Fitters take the lid off a motor's terminal box to connect the supply, then close it again. A seal is needed between lid and box, 3,000 a year.

- Box rim: 210 x 228 mm outside, corner radius 6 mm, and the seal may not stand out beyond it. The rim is 3 mm wide, with lands at the screws that reach 10.1 mm in from the outer edge.
- Lid rim: 209.4 x 227.4 mm outside, 3.7 mm wide between the screws.
- Screws: eight M4, at (±99.5, ±108.5), (±99.5, 0) and (0, ±108.5) mm from the rim's centre.
- Stops: round each screw the lid has a collar, 6.5 mm in diameter and 1.6 mm high, which lands on the box and sets the gap.
- The seal must lift off with the lid and stay in place on it.
- It meets coolant mist in 40 °C air, and the closed box must reach IP54.

Eight collars hold the lid 1.6 mm off the box. A sheet of that thickness would not be squeezed at all; 2 mm gives 20%, and the collars prevent more. The material is nitrile rubber, for the oil in the coolant. It comes as self-adhesive sheet, so it stays on the lid when the box is opened, and is cut on a steel-rule die.

The outside matches the box rim, 210 x 228 mm with 6 mm corners. A strip only as wide as the 3 mm rim would have no room for the collars, so the band is 11 mm wide along each side. That puts its inner edge 0.9 mm past the screw lands, and the window can be a plain rectangle of 188 x 206 mm.

The holes are 6.7 mm, 0.1 mm clear of the collars all round, so the collars position the sheet while it is stuck down. They lie in the middle of the band, which leaves 2.15 mm of rubber on either side along the straights.

The model, in OpenSCAD:

```openscad
// Lid gasket.

$fn = 96;

BOX_L = 210;
BOX_W = 228;
BOX_CORNER = 5;
LID_INSET = 5.5;
LID_SCREWS = [for (i = [-1, 0, 1], j = [-1, 0, 1]) if (i != 0 || j != 0)
    [i * (BOX_L / 2 - LID_INSET), j * (BOX_W / 2 - LID_INSET)]];
GASKET_T = 2;
LID_STOP_D = 6.5;
LID_GASKET_WINDOW = [BOX_L - 4 * LID_INSET, BOX_W - 4 * LID_INSET, 3];  // length, width, corner radius
LID_GASKET_HOLE = LID_STOP_D + 0.2;

module rectangle_rounded(l, w, r) {
    offset(r = r)
        square([l - 2 * r, w - 2 * r], center = true);
}

linear_extrude(height = GASKET_T)
    difference() {
        rectangle_rounded(BOX_L, BOX_W, BOX_CORNER + 1);
        rectangle_rounded(LID_GASKET_WINDOW[0], LID_GASKET_WINDOW[1], LID_GASKET_WINDOW[2]);
        for (p = LID_SCREWS)
            translate(p)
                circle(d = LID_GASKET_HOLE);
    }
```
